Under the roof hump of our sweeper we need a support for the lidar on top and the walk-behind steering wheel at the back. The roof skin is plastic and mustn't carry either.

x is from the rear axle, z from the road. Two 30 mm frame tubes cross the machine at x -250 and 270, tops at z 1190. The hump's flat underside is at z 1466, from x -130 to 58. Its rear slope, seen from inside, runs from (137, 1408) to (252, 1195). The lidar takes four M6 from below on a 76 mm circle at x -63. The wheel's sender sits on the slope about z 1366, with four M5 from outside at ±42 across and 14 up and 24 down the slope. Leads pass at the middle of both, and at x 33 on top. A person may pull the wheel's rim fore or aft with 300 N at z 1557. 200 a year.

Pulling the rim gives 300 N x 367 mm = 110 N m at the frame tubes. I size the rear leg as if it took all of that. A strip 160 mm wide and 5 mm thick sees 165 MPa; at 4 mm it would be 258 MPa, over the yield of S235. Five millimetres also gives the sender's M5 screws a full diameter of thread.

The mast is one laser-cut strip with five bends, inside radius 5 mm. It follows the inside of the hump on top and down the rear slope, so the skin is clamped flat between mast and instrument and is not bent. Short feet lie on the two tubes for welding.

The lidar's screws get 6.6 mm clearance holes, since its threads are in its own base. Three 20 mm holes pass the leads and leave room for rubber bushes.

CAD program (build123d, mm):

```python
"""Mast."""

from math import cos, radians, sin, tan
from build123d import *

WALL = 4
HUMP = [(-650, 1195), (-235, 1447, 200), (120, 1447, 75), (256, 1195)]
CREST = [(-348, 1370), (-318, 1422, 14), (-222, 1470, 190), (95, 1470, 110), (150, 1422, 14), (152, 1370)]
LIDAR_X = -63
COLUMN_Z = 1366
MAST_T = 5
TUBE = 30
HOOP = [(-1165, 345), (-1165, 1145, 210), (494, 1145, 90), (494, 300)]
HOOP_TOP = HOOP[1][1] + TUBE / 2
BOW_X = (-900, -250, 270, 385)
MAST_WAY_D = 20  # for the leads of lidar, antenna and steering sender
Y = Vector(0, 1, 0)
Z = Vector(0, 0, 1)
CUT = Mode.SUBTRACT


def left(y):
    """The upright plane y to the left of the middle; its sketches are drawn in x and z."""
    return Plane.XZ.offset(y)


def level(z):
    return Plane.XY.offset(z)


def polar(r, angle, about=(0, 0)):
    return about[0] + r * cos(radians(angle)), about[1] + r * sin(radians(angle))


def path(corners, closed=False):
    """Straights through the corners (u, v) or (u, v, radius), with the corners rounded."""
    points, stops = [Vector(*c[:2]) for c in corners], []
    for k, (p, corner) in enumerate(zip(points, corners)):
        if len(corner) < 3 or corner[2] <= 0:
            stops.append([p])
            continue
        back, on = (points[k - 1] - p).normalized(), (points[(k + 1) % len(points)] - p).normalized()
        half, r = radians(back.get_angle(on)) / 2, corner[2]
        stops.append([p + back * (r / tan(half)), p + (back + on).normalized() * (r / sin(half) - r), p + on * (r / tan(half))])
    edges = []
    for stop, following in zip(stops, stops[1:] + (stops[:1] if closed else [])):
        if len(stop) == 3:
            edges.append(Edge.make_three_point_arc(*stop))
        if (stop[-1] - following[0]).length > 1e-6:
            edges.append(Edge.make_line(stop[-1], following[0]))
    return Wire(edges)


def turning(corners):
    """1 for corners that run anticlockwise, -1 for clockwise."""
    return 1 if sum(a[0] * b[1] - a[1] * b[0] for a, b in zip(corners, [*corners[1:], corners[0]])) > 0 else -1


def outline(corners):
    return Face(path(corners[:: turning(corners)], closed=True))


def moved_out(before, corner, after, by):
    """A corner of an anticlockwise outline, with both its sides moved outward."""
    a, b = (Vector(*corner[:2]) - Vector(*before[:2])).normalized(), (Vector(*after[:2]) - Vector(*corner[:2])).normalized()
    p = Vector(*corner[:2]) + (a + b).cross(Z) * (by / (1 + a.dot(b)))
    return p.X, p.Y, corner[2] + (by if a.cross(b).Z > 0 else -by) if len(corner) > 2 and corner[2] > 0 else 0


def slab(corners, plane, depth, mode=Mode.ADD):
    """Extrudes an outline from a plane."""
    return extrude(plane * outline(corners), depth, dir=plane.z_dir, mode=mode)


def discs(centres, d, plane, depth, mode=Mode.ADD):
    faces = [plane * Pos(*c) * Face(Wire.make_circle(d / 2)) for c in centres]
    return extrude(faces, depth, dir=plane.z_dir, mode=mode)


def holes(centres, d, plane, depth):
    return discs(centres, d, plane, depth, CUT)


def bent(line, t, r):
    """The section of a sheet t thick that lies to the right of a line, bent at inside radius r."""
    line = [Vector(*p) for p in line]
    turns = [(b - a).cross(c - b).Z > 0 for a, b, c in zip(line, line[1:], line[2:])]
    near = [(p.X, p.Y, r if to_left else r + t) for p, to_left in zip(line[1:], turns)]
    ends = [p + (b - a).normalized().cross(Z) * t for p, a, b in ((line[0], *line[:2]), (line[-1], *line[-2:]))]
    far = [moved_out(tuple(a), n, tuple(c), t) for a, n, c in zip(line, near, line[2:])]
    return [tuple(line[0])[:2], *near, tuple(line[-1])[:2], tuple(ends[1])[:2], *far[::-1], tuple(ends[0])[:2]]


CREST_Z = max(c[1] for c in CREST)
HUMP_BACK_WAY = (Vector(HUMP[3][0], 0, HUMP[3][1]) - Vector(HUMP[2][0], 0, HUMP[2][1])).normalized()
HUMP_BACK = Plane(Vector(HUMP[2][0], 0, HUMP[2][1]) + HUMP_BACK_WAY * ((COLUMN_Z - HUMP[2][1]) / HUMP_BACK_WAY.Z), Y, HUMP_BACK_WAY.cross(Y))
COLUMN_SCREWS = [(u, v) for u in (-42, 42) for v in (-24, 14)]
LIDAR_SCREWS = [polar(38, 45 + 90 * k, (LIDAR_X, 0)) for k in range(4)]
ANTENNA_X = 42
MAST_Y, MAST_WAYS = 80, [(LIDAR_X, 0), (ANTENNA_X - 9, 0)]
MAST = [(BOW_X[1] - TUBE / 2, HOOP_TOP + TUBE + MAST_T), (BOW_X[1] + 22, HOOP_TOP + TUBE + MAST_T), (-130, CREST_Z - WALL), (58, CREST_Z - WALL)]
MAST += [(p.X, p.Z) for p in (HUMP_BACK.offset(-WALL).origin + HUMP_BACK_WAY * ((z - HUMP_BACK.offset(-WALL).origin.Z) / HUMP_BACK_WAY.Z) for z in (1408, MAST[0][1]))]
MAST += [(BOW_X[2] + TUBE / 2, MAST[0][1])]

with BuildPart() as mast:
    slab(bent(MAST, MAST_T, MAST_T), left(-MAST_Y), 2 * MAST_Y)
    holes(LIDAR_SCREWS, 6.6, level(CREST_Z - 20), 20)
    holes(MAST_WAYS, MAST_WAY_D, level(CREST_Z - 20), 20)
    holes(COLUMN_SCREWS, 5, HUMP_BACK.offset(-15), 20)
    holes([(0, 0)], MAST_WAY_D, HUMP_BACK.offset(-15), 20)

result = mast.part
```
